- Joins a welding torch's swan neck to the shaft of its collision sensor, and brings the current into the neck.
- Datum: where shaft and neck meet end to end, on their common axis; z up, mm.
- Shaft above: 18 across (18.03, with a 17.96 pilot over its last 3.5 mm), to be held for good over 14 mm; keyway 3 wide, 1.5 deep, on +y.
- Neck below: copper tube, 16 across, with the same keyway; it must come out for repair and go back at the same angle.
- Rubber boot: its collar needs a round seat, 26 across, from z 7 to 14.
- Cable lug: M6 screw from +y, at z −10.
- Current: 271 A steady, from lug to neck.
- Heat and spatter from the arc; 400 a year.

Current and grip meet in this piece, so it is brass: it conducts, cuts cleanly and takes threads. It is turned for the two bores and the 26 mm boot seat, and then milled.

The shaft is pressed into an 18 mm bore. The neck has to come out, so its 16 mm bore is a split clamp. One saw cut runs crosswise just below the shaft, and another opens the rear. That frees one half of the lower body to close under two M4 screws, while the press fit above stays untouched. An M5 set screw adds hold.

A 50 mm saw is too small for the two cuts: it has a 13 mm bore, and the rear cut would bring its centre within 6 mm of the underside, so the arbor would strike the holder. Both are made with an 80 mm saw. The rear one leaves 21 mm under the holder for the arbor and its collars, and ends with the saw's centre at x −24, z −37. That takes 2 mm off the 8 mm front wall at the underside, which it can spare.

The neck sits 16 mm deep. Its contact face is about π × 16 × 16 = 800 mm², or 0.34 A/mm², so a moderate clamp carries the current.

The lug's M6 thread stands in a flat on the solid half, since on the moving half it would work the clamp loose. Two 3 mm pins on the same side enter the keyways and fix the torch angle.

The part in CadQuery (millimetres):

```python
"""Neck holder. Here z counts from the face of the robot's tool flange; the brief's datum, where shaft and neck meet, lies at z = -230 (HOLDER_STEP)."""

import math
import cadquery as cq

EDGE_BREAK = 0.3  # chamfers on turned edges
CLEAR = {2.5: 2.9, 3: 3.4, 4: 4.5, 5: 5.5, 6: 6.6, 8: 9, 10: 11, 12: 13.5, 14: 15.5, 16: 18}
SENSOR_SHAFT = 18
HOLDER_TOP = -216
HOLDER_COLLAR = -223
HOLDER_STEP = -230
HOLDER_UNDER = -246
HOLDER_OUTSIDE = 32
HOLDER_FLAT = 17
HOLDER_REAR = -24
BOOT_SEAT = 26
PINCH_SCREWS, PINCH_SEAT, SLIT, SET_SCREW_ANGLE, SET_SCREW_Z = [(-19, -234.7), (-19, -242.3)], -7.5, 1, -45, -238
SHAFT_PIN_Z = -219
NECK_PIN_Z = -233
NECK_PIN = 3
LUG_Z = -240
NECK = 16
NECK_BORE = NECK + 0.05
SAW = 80  # cuts both slits; the arbor of a smaller one would strike the holder


def tangents(circles):
    """The straight stretches of a taut line round the circles: (start, end)."""
    lines = []
    for (u0, v0, r0), (u1, v1, r1) in zip(circles, circles[1:] + circles[:1]):
        angle = math.atan2(v1 - v0, u1 - u0) + math.asin((r0 - r1) / math.hypot(u1 - u0, v1 - v0))
        u, v = math.sin(angle), -math.cos(angle)
        lines.append(((u0 + u * r0, v0 + v * r0), (u1 + u * r1, v1 + v * r1)))
    return lines


def outline(workplane, circles):
    """The closed wire of a taut line round the circles."""
    lines = tangents(circles)
    workplane = workplane.moveTo(*lines[0][0])
    for (_, end), (following, _) in zip(lines, lines[1:] + lines[:1]):
        workplane = workplane.lineTo(*end).tangentArcPoint(following, relative=False)
    return workplane.close()


def on_side(y):
    return cq.Workplane("XZ", origin=(0, y, 0))


HOLDER_SHAPE = [(0, 0, HOLDER_OUTSIDE / 2), (4, HOLDER_FLAT - 4, 4), (-8, HOLDER_FLAT - 4, 4), (HOLDER_REAR + 2, 6, 2), (HOLDER_REAR + 2, -6, 2)]

# body, with the seat of the boot on top
under = cq.Workplane("XY", origin=(0, 0, HOLDER_UNDER))
collar = cq.Workplane("XY", origin=(0, 0, HOLDER_COLLAR))
step = cq.Workplane("XY", origin=(0, 0, HOLDER_STEP))
holder = outline(under, HOLDER_SHAPE).extrude(HOLDER_COLLAR - HOLDER_UNDER)
holder = holder.union(collar.circle(BOOT_SEAT / 2).extrude(HOLDER_TOP - HOLDER_COLLAR))

# bores for neck and shaft, edges broken
holder = (
    holder
    .cut(under.circle(NECK_BORE / 2).extrude(HOLDER_STEP - HOLDER_UNDER))
    .cut(step.circle(SENSOR_SHAFT / 2).extrude(HOLDER_TOP - HOLDER_STEP))
    .faces(">Z").edges().chamfer(EDGE_BREAK)
    .edges("%CIRCLE").filter(lambda e: abs(e.radius() - NECK_BORE / 2) < 0.001).chamfer(EDGE_BREAK)
)

# cross slit
holder = holder.cut(
    cq.Workplane("XY", origin=(0, SLIT / 2 - SAW / 2, HOLDER_STEP + EDGE_BREAK - SLIT))
    .rect(2 * SAW, SAW).extrude(SLIT)
)

# slit
holder = holder.cut(
    on_side(0).center(HOLDER_REAR - 18, HOLDER_UNDER - 21)
    .slot2D(36 + SAW, SAW).extrude(SLIT / 2, both=True)
)

# head seats
holder = holder.cut(
    on_side(PINCH_SEAT).center(PINCH_SCREWS[0][0] - 2.2, HOLDER_UNDER + 11)
    .rect(12, 36).extrude(HOLDER_OUTSIDE / 2 + PINCH_SEAT)
)

# pinch holes and pinch threads
holder = holder.cut(on_side(PINCH_SEAT).pushPoints(PINCH_SCREWS).circle(CLEAR[4] / 2).extrude(PINCH_SEAT + SLIT / 2))
holder = holder.cut(on_side(-SLIT / 2).pushPoints(PINCH_SCREWS).circle(4 / 2).extrude(-14))

# set screw
angle = math.radians(SET_SCREW_ANGLE)
set_screw = cq.Plane(origin=(0, 0, SET_SCREW_Z), xDir=(0, 0, 1), normal=(math.cos(angle), math.sin(angle), 0))
holder = holder.cut(cq.Workplane(set_screw).workplane(offset=HOLDER_OUTSIDE / 2).circle(5 / 2).extrude(-10.5))

# lug thread
holder = holder.cut(on_side(HOLDER_FLAT).center(0, LUG_Z).circle(6 / 2).extrude(12))

# pin holes
holder = holder.cut(
    on_side(HOLDER_FLAT).pushPoints([(0, SHAFT_PIN_Z), (0, NECK_PIN_Z)])
    .circle(NECK_PIN / 2).extrude(11)
)

result = holder
```
